The tail boom of a survey drone tapers to a point, and its last 27 mm need a closure. The boom's two thin half shells, 0.25 mm thick, end there in a ring about 22 mm across that narrows at 11 degrees toward the tail; the closure must carry that line on to a round tip, keep the two halves in register, and stand knocks when the aircraft is handled or lands on its belly, dry and from -40 to +40 C. It sits at the far end of a long boom, where each gram needs more than two in the nose to balance it, and 30 are needed a year.

A tip this small is awkward in thin sheet: the wall would thin out at the point, and the seam between the halves would end where the knocks come. So it is a separate solid of revolution, printed in PA12 and painted. At 30 a year that needs no mould.

The outside takes over the boom's diameter and slope at the seam and closes over 27 mm. A spigot reaches 8 mm forward into the shells. It follows their taper with a 0.1 mm bond line, so it pulls both halves round and in line. It widens forward with them, to 24.4 mm across, and the ring is only 21.7 mm inside, so the cap can't be pushed into a closed boom: it is bonded into one half before the other closes over it.

Weight counts here, so the cap is hollow, with walls of 1.1 to 2.6 mm. Only the last 6 mm are solid, because the tip takes the knocks. The hollow is open to the front, so loose powder falls out after printing.

The part in FreeCAD (millimetres):

```python
"""Tail cap, in the aircraft's axes: Y aft, Z up. The seam is at Y = 2285, the tip at Y = 2312, the cap's axis at about Z = 212.5."""

import math
import FreeCAD as App
import Part
from FreeCAD import Vector

BOOM_WALL = 0.25
GLUE = 0.1  # bond line
NOSE = -797
TAIL_END = 2312
TAIL_CAP_Y = 2285
CAP_WALL, CAP_TIP = 1.2, 6  # the cap is hollow ahead of a solid tip
FUSELAGE = [(NOSE, 0, 80), (-740, 41, 84), (-670, 61, 90), (-550, 82, 101), (-350, 102, 114), (-100, 110, 121), (150, 108, 123), (400, 101, 130),
            (650, 84, 147), (900, 62, 169), (1200, 45, 186), (1550, 36, 195), (1900, 29, 202), (2150, 22, 209), (2260, 15, 212), (TAIL_END, 0, 213)]  # station, radius, centre height


def spline(xs, ys):
    """The natural cubic curve through the points, as a function."""
    h = [b - a for a, b in zip(xs, xs[1:])]
    m = [0.0] * len(xs)
    for _ in range(60):
        for k in range(1, len(xs) - 1):
            bend = 6 * ((ys[k + 1] - ys[k]) / h[k] - (ys[k] - ys[k - 1]) / h[k - 1])
            m[k] = (bend - h[k - 1] * m[k - 1] - h[k] * m[k + 1]) / (2 * (h[k - 1] + h[k]))

    def value(x):
        k = min(max(sum(a <= x for a in xs) - 1, 0), len(h) - 1)
        t = (x - xs[k]) / h[k]
        return (1 - t) * ys[k] + t * ys[k + 1] - h[k] ** 2 / 6 * t * (1 - t) * ((2 - t) * m[k] + (1 + t) * m[k + 1])
    return value


def steps(a, b, count):
    return [a + (b - a) * k / count for k in range(count + 1)]


def smooth(points):
    curve = Part.BSplineCurve()
    curve.interpolate(Points=points, Parameters=[float(k) for k in range(len(points))])
    return curve.toShape()


_square = spline([row[0] for row in FUSELAGE], [row[1] ** 2 for row in FUSELAGE])
centre = spline([row[0] for row in FUSELAGE], [row[2] for row in FUSELAGE])


def radius(y, inset=0):
    outer = lambda at: math.sqrt(max(_square(at), 0))
    return outer(y) - inset * math.hypot(1, outer(y + 0.5) - outer(y - 0.5))


def hoop(y, inset):
    return Part.Wire([Part.Circle(Vector(0, y, centre(y)), Vector(0, 1, 0), radius(y, inset)).toShape()])


def fuselage_plug(y0, y1, inset):
    return Part.makeLoft([hoop(y, inset) for y in steps(y0, y1, 2)], True)


tip = TAIL_END
seam = TAIL_CAP_Y
wall = BOOM_WALL

way, axis = math.copysign(1, seam - tip), centre(seam)
ys = [tip + (seam - tip) * t ** 2 for t in steps(0, 1, 6)]

outline = smooth([Vector(0, tip, axis)] + [Vector(radius(y), y, axis) for y in ys[1:]])
sides = Part.makePolygon([Vector(radius(seam), seam, axis), Vector(0, seam, axis), Vector(0, tip, axis)])
profile = Part.Face(Part.Wire([outline] + sides.Edges))
cap = profile.revolve(Vector(0, 0, axis), Vector(0, 1, 0), 360)
cap = cap.fuse(fuselage_plug(seam, seam + 8 * way, wall + GLUE)).removeSplitter()

mouth, bottom = radius(seam, wall + CAP_WALL), tip + way * CAP_TIP
points = [(0, seam + 9 * way), (mouth, seam + 9 * way), (mouth, seam), (radius(bottom, CAP_WALL), bottom), (0, bottom)]
hollow = Part.Face(Part.makePolygon([Vector(x, y, axis) for x, y in points + points[:1]]))
cap = cap.cut(hollow.revolve(Vector(0, 0, axis), Vector(0, 1, 0), 360)).removeSplitter()

result = cap
Part.show(result)
```
